A soft suction cup snaps over a barbed spigot; the barb stands out by 0.4 mm all round. Its neck must not widen, or the barb slips out. Design the part that prevents this.

- Seat, measured up from the cup's shoulder: a waist 12.4 mm across and 2 mm high, with R0.5 in both corners. The shoulder below is 16 mm across, the collar above 14.5 mm.
- The collar is soft and can be folded inward, so the part may be worked on over it, tilted. It may go on either way up.
- Outward pressure from the neck, estimated: 2.2 MPa while the barb passes, 1.2 MPa at rest, for years.
- Keep within the shoulder's width.
- 5 to 60 °C, wiped with alcohol.
- Needed: 20,000 a year.

The load is pure hoop tension, so I use a closed ring; a split one would simply open. It fills the waist: 12.4 mm bore, 2 mm high.

With 14 mm outside, the wall is 0.8 mm. The passing barb then gives 2.2 × 12.4 / (2 × 0.8) = 17 MPa, and the neck at rest 9 MPa. Acetal yields near 65 MPa, and at a modulus of about 2,800 MPa the bore grows by only 0.08 mm as the barb passes. At rest the ring creeps: after years at 60 °C the modulus is nearer 600 MPa, and 9 MPa then widens the bore by about 0.2 mm. That is 0.1 mm a side against the barb's 0.4 mm, so the barb stays caught. Acetal also stands alcohol. A thicker wall would be stiffer still, but the load does not need it.

Both edges of the bore have R0.5. They match the waist's corners and lead the ring over the folded collar, whichever way up it is.

It is injection moulded in a plain two-plate tool. The gate is on the outside, at the parting line, because the R0.5 leaves the end faces only 0.3 mm wide. Its mark touches nothing there, and the shoulder reaches 1 mm further out.

The model, in CadQuery:

```python
"""Neck ring. A stiff hoop that lies in the cup's waist."""

import cadquery as cq

WAIST_D = 12.4  # also the bore of the ring, wide enough for the folded collar to pass
WAIST_ROOT_R = 0.5  # also on both edges of the ring's bore, as its lead-in either way up
RING_D = 14
RING_H = 2

ring = (
    cq.Workplane("XY")
    .circle(RING_D / 2)
    .circle(WAIST_D / 2)
    .extrude(RING_H)
    .edges("%CIRCLE")
    .edges(cq.selectors.RadiusNthSelector(0))
    .fillet(WAIST_ROOT_R)
)

result = ring
```
